A drone's hatch must pop up at its front edge when the catch is drawn, so that fingers can grip it. Two bought spring plungers do this; design what holds them. In airframe coordinates (x forward, y left, z up, mm):
- The plungers are 5 across and 14 long, and stand upright at x = 367, y = ±17 with their feet at z = 88. Each pushes down with up to 3 N.
- The only support is the hatch's ledge, from x = 374 to 390. Its underside lies at about z = 109 on the centreline and 107 at y = ±17. Bonding is allowed.
- The catch's tongue, 13.4 wide, reaches x = 378.5 between z = 100 and the ledge.
- The catch's housing is 21 wide and ends at x = 366. Ears on the hatch come down to z = 104 over x = 360 to 372.
- 150 a year.

The plungers stand behind the only surface that can carry them, so the holder has to reach back under the opening. At 3 N and about 18 mm from the bond's middle, each side sees only 54 N mm; shape matters more than strength. Sintered PA12 gives the curved bond face and both cups in one piece without tooling.

An 8 mm long bar lies across the ledge from x = 381, ahead of the tongue's tip. Its top follows the ledge's underside with a thin gap for adhesive. At each end a 6 mm thick cheek slopes down and back to a cup, which leaves the middle open for the catch.

Each cup has a 5.2 mm bore, 10 mm deep, with 1.5 mm of wall and floor. The bore leaves 0.1 mm all round for adhesive, and its mouth is chamfered so the plunger starts easily. The rim stops at z = 98, 6 mm below the ears.

CAD program (FreeCAD, mm):

```python
"""Ejector holder. Bonded under the front of the frame, with a cup for an ejector on each side of the bolt."""

import math
import FreeCAD as App
import Part
from FreeCAD import Vector

UP = 1
GLUE = 0.1  # bond line
FIT = 0.14  # frames and ribs stand this far inside the skin
LEAD_IN = 0.5  # chamfer on bores, spigots and tube ends
SEAM_Y, TIP_Y = 195, 1004
BODY_LINES = [
    (0, 558, -278, 373, 111, -0.14, 44, 1.2, 338, 77, 0.2, 30, 1.2),
    (30, 547, -262, 373, 104.5, -0.14, 30, 1.2, 338, 72.5, 0.2, 21, 1.2),
    (55, 517, -231, 363, 87, -0.13, 9, 1.1, 331, 60.5, 0.19, 7, 1.25),
    (75, 468, -206, 334, 62, -0.1, 2.8, 0.9, 309, 42, 0.14, 2.5, 1.35),
    (95, 403, -187, 283, 43.5, -0.05, 1.2, 0.6, 271, 25, 0.07, 1.1, 1.5),
    (120, 362, -172, 234, 35, -0.01, 0.7, 0.3, 231, 18.5, 0.01, 0.7, 1.6),
    (155, 337, -160, 208, 33, 0, 0.5, 0.2, 208, 17.5, 0, 0.5, 1.6),
]
ROOT_LINE = (SEAM_Y, 315, -105, 190, 32, 0, 0.5, 0.2, 190, 17, 0, 0.5, 1.6)
TIP_LINE = (TIP_Y, -110, -312, -164, 13.5, 0, 0.5, 0.05, -164, 7.5, 0, 0.5, 1.6)
ROOT_FILLET = 48  # the trailing edge curves back by this much from the elevon to the seam
HATCH_X = (-80, 382)
HATCH_HALF = 61
HATCH_LEDGE = 8
HATCH_FRAME = 1.5
HOLDER_T = 4  # thickness of the bar under the ledge, at its ends
EJECTOR = (5, 14)
EJECTOR_AT, EJECTOR_Z, EJECTOR_CUP = (367, 17), (88, 104), 10  # z of their feet and tips; depth of their cups
ELEVON_Y = 498


def wing_line(y):
    """The wing's section: straight from root to tip, but for the fillet of the trailing edge."""
    line = [a + (b - a) * (y - SEAM_Y) / (TIP_Y - SEAM_Y) for a, b in zip(ROOT_LINE, TIP_LINE)]
    line[2] -= ROOT_FILLET * (max(ELEVON_Y - y, 0) / (ELEVON_Y - SEAM_Y)) ** 2
    return line


def body_batten():
    """The body's rows and their slopes on a batten that is level at the centreline and runs into the wing."""
    rows = [*BODY_LINES, wing_line(SEAM_Y)]
    slopes = [[1] + [0] * 12 for _ in BODY_LINES] + [[b - a for a, b in zip(wing_line(SEAM_Y - 0.5), wing_line(SEAM_Y + 0.5))]]
    for _ in range(30):
        for i in range(1, len(rows) - 1):
            p, q = rows[i][0] - rows[i - 1][0], rows[i + 1][0] - rows[i][0]
            slopes[i] = [(3 * (q * (b - a) / p + p * (c - b) / q) - q * m - p * n) / (2 * (p + q)) for a, b, c, m, n in zip(*rows[i - 1 : i + 2], slopes[i - 1], slopes[i + 1])]
    return rows, slopes


BODY_BATTEN = body_batten()


def line_at(y):
    y = abs(y)
    if y >= SEAM_Y:
        return wing_line(y)
    rows, slopes = BODY_BATTEN
    i = sum(row[0] <= y for row in rows) - 1
    step = rows[i + 1][0] - rows[i][0]
    t = (y - rows[i][0]) / step
    return [(1 + 2 * t) * (1 - t) ** 2 * a + t * t * (3 - 2 * t) * b + step * t * (1 - t) * ((1 - t) * m - t * n) for a, b, m, n in zip(rows[i], rows[i + 1], slopes[i], slopes[i + 1])]


def half_line(line, side):
    """Nose, tail, crest, height, fullness, tail height and tail slope of the back or the belly."""
    return *line[1:3], *(line[3:8] if side == UP else line[8:13])


def rise(x, nose, tail, crest, height, full, end, slope):
    """Height of a half section: an elliptic nose, a reflexed run aft, and a rounded trailing edge."""
    if x > crest:
        s = min((x - crest) / (nose - crest), 1)
        return height * math.sqrt(1 - s * s) * (1 + full * s * s)
    run, edge = (crest - x) / (crest - tail), min(max((x - tail) / (end + 1), 0), 1)
    return (end + (height - end) * (1 - (3 - slope) * run**2 + (2 - slope) * run**3)) * math.sqrt(edge * (2 - edge))


def skin_z(x, y, side, out=0.0):
    """z of the skin's inner face over (x, y), or of a face that lies further out by `out`."""
    at = lambda x, y: rise(x, *half_line(line_at(y), side))
    lean = math.hypot(1, at(x + 0.5, y) - at(x - 0.5, y), at(x, y + 0.5) - at(x, y - 0.5)) if out else 1
    return side * (GLUE + at(x, y) + out * lean)


def curve(points):
    spline = Part.BSplineCurve()
    spline.interpolate(Points=points, Parameters=[float(k) for k in range(len(points))])
    return spline.toShape()


def steps(first, last, count):
    return [first + (last - first) * k / count for k in range(count + 1)]


def patch(xs, ys, side, inner, outer):
    """A slab that follows the skin over xs and ys, between two faces that lie so far out from its inner face."""
    sections = []
    for y in steps(*ys, 12):
        a, b = ([Vector(x, y, skin_z(x, y, side, out)) for x in steps(*xs, 14)] for out in (inner, outer))
        sections.append(Part.Wire([curve(a), Part.makeLine(a[-1], b[-1]), curve(b), Part.makeLine(b[0], a[0])]))
    return Part.makeLoft(sections, True, False, False, 8)


def lead_in(diameter, mouth):
    """What a chamfer takes from the mouth of a bore that runs down from there."""
    return Part.makeCone(diameter / 2 + 2 * LEAD_IN, diameter / 2 - LEAD_IN, 3 * LEAD_IN, mouth + Vector(0, 0, LEAD_IN), Vector(0, 0, -1))


def hatch_patch(inner, outer):
    return patch((HATCH_X[0] - 14, HATCH_X[1] + 14), (-HATCH_HALF - 12, HATCH_HALF + 12), UP, inner, outer)


ledge, front, (x, y) = HATCH_X[1] - HATCH_LEDGE, HATCH_X[1] + HATCH_LEDGE - 1, EJECTOR_AT
foot, bar = EJECTOR_Z[0] - 1.5, round(skin_z(front, y, UP, -HATCH_FRAME)) - HOLDER_T
rim = EJECTOR_Z[0] + EJECTOR_CUP

part = Part.makeBox(HATCH_LEDGE, 2 * y, 12, Vector(front - HATCH_LEDGE, -y, bar))
outline = [(x, foot), (ledge + 2, foot), (front, bar), (front, bar + 12), (ledge, bar + 12), (ledge, rim), (x, rim), (x, foot)]
solids, cuts = [], []
for side in (1, -1):
    arm = Part.Face(Part.makePolygon([Vector(px, side * y - 3, pz) for px, pz in outline]))
    solids.append(arm.extrude(Vector(0, 6, 0)))
    solids.append(Part.makeCylinder(EJECTOR[0] / 2 + 1.6, rim - foot, Vector(x, side * y, foot)))
    cuts.append(Part.makeCylinder(EJECTOR[0] / 2 + GLUE, EJECTOR_CUP, Vector(x, side * y, EJECTOR_Z[0])))
    cuts.append(lead_in(EJECTOR[0] + 2 * GLUE, Vector(x, side * y, rim)))
part = part.multiFuse(solids).removeSplitter()
for tool in cuts:
    part = part.cut(tool)
part = part.cut(hatch_patch(-HATCH_FRAME - 2 * FIT, 20))

result = part
Part.show(result)
```
